Two of these carry the ends of two horizontal device rails in a wall-mounted electrical box; 60,000 are needed a year. Datum: the rail screw line, midway between the rails, on the rails' back face.

- Each rail is held by one M5 screw per support, at 62.5 above and below the datum. The screw reaches 6.4 past the rail's back.
- The box's back sheet is 30 behind the rails. It has two pegs, 4 in diameter and 0.45 high, 24 to the inner side of the screw line and 50 above and below the datum. The part is fixed there for good.
- An installer pressing on the end device puts 60 N on one screw, towards the wall. Each rail also hangs 10 N on it.
- Wires pass behind the rails.
- Dry indoor air.

With 60 N at the screw and the upright 13 to one side, the face bends under 780 N·mm. Spread over about 26 of its length, 2 mm steel DC01 sees 45 N/mm². At 0.8 mm it would see about 280, above the steel's lowest yield of about 140.

The section is a Z, 30 deep and 160 long: a screw face, an upright and a foot. The foot turns inward over the pegs, and its 4.3 holes locate the part for spot welding. One shape serves both ends of the rails, turned half round.

Two millimetres of sheet hold too little M5 thread, so each screw hole is drawn into a collar 2 high behind the face. This gives 4 of thread, or five turns, without a loose nut. A progressive die makes holes, collars and bends in one run.

The model, in CadQuery:

```python
"""Rail support."""

import cadquery as cq

ROW_ZS = (62.5, -62.5)
SUPPORT_T = 2  # sheet and inside bend radius
COLLAR_H = 2
SCREW_LAND = 13
SUPPORT_L, SUPPORT_H, SUPPORT_FOOT, SUPPORT_THREAD = 160, 30, 20, 5
PEG_HOLE = 4.3
PEG_AT = 24
PEG_PITCH = 100
B = SUPPORT_T / 2
BEND_IN, BEND_OUT = SUPPORT_T, 2 * SUPPORT_T

support = (
    cq.Workplane("XY")
    .moveTo(-SCREW_LAND, 0)
    .lineTo(SCREW_LAND + B - BEND_OUT, 0)
    .tangentArcPoint((BEND_OUT, BEND_OUT))
    .lineTo(SCREW_LAND + B, SUPPORT_H - SUPPORT_T - BEND_IN)
    .tangentArcPoint((BEND_IN, BEND_IN))
    .lineTo(SCREW_LAND + SUPPORT_FOOT, SUPPORT_H - SUPPORT_T)
    .lineTo(SCREW_LAND + SUPPORT_FOOT, SUPPORT_H)
    .lineTo(SCREW_LAND - B + BEND_OUT, SUPPORT_H)
    .tangentArcPoint((-BEND_OUT, -BEND_OUT))
    .lineTo(SCREW_LAND - B, SUPPORT_T + BEND_IN)
    .tangentArcPoint((-BEND_IN, -BEND_IN))
    .lineTo(-SCREW_LAND, SUPPORT_T)
    .close()
    .extrude(SUPPORT_L / 2, both=True)
)

# extruded, tapped collars
rows = cq.Workplane("XZ").pushPoints([(0, z) for z in ROW_ZS])
collars = rows.circle((SUPPORT_THREAD + SUPPORT_T) / 2).extrude(-(SUPPORT_T + COLLAR_H))
threads = rows.circle(SUPPORT_THREAD / 2).extrude(-(SUPPORT_T + COLLAR_H))
support = support.union(collars).cut(threads)

pegs = (
    cq.Workplane("XZ", origin=(0, SUPPORT_H, 0))
    .pushPoints([(PEG_AT, -PEG_PITCH / 2), (PEG_AT, PEG_PITCH / 2)])
    .circle(PEG_HOLE / 2)
    .extrude(SUPPORT_T)
)

result = support.cut(pegs)
```
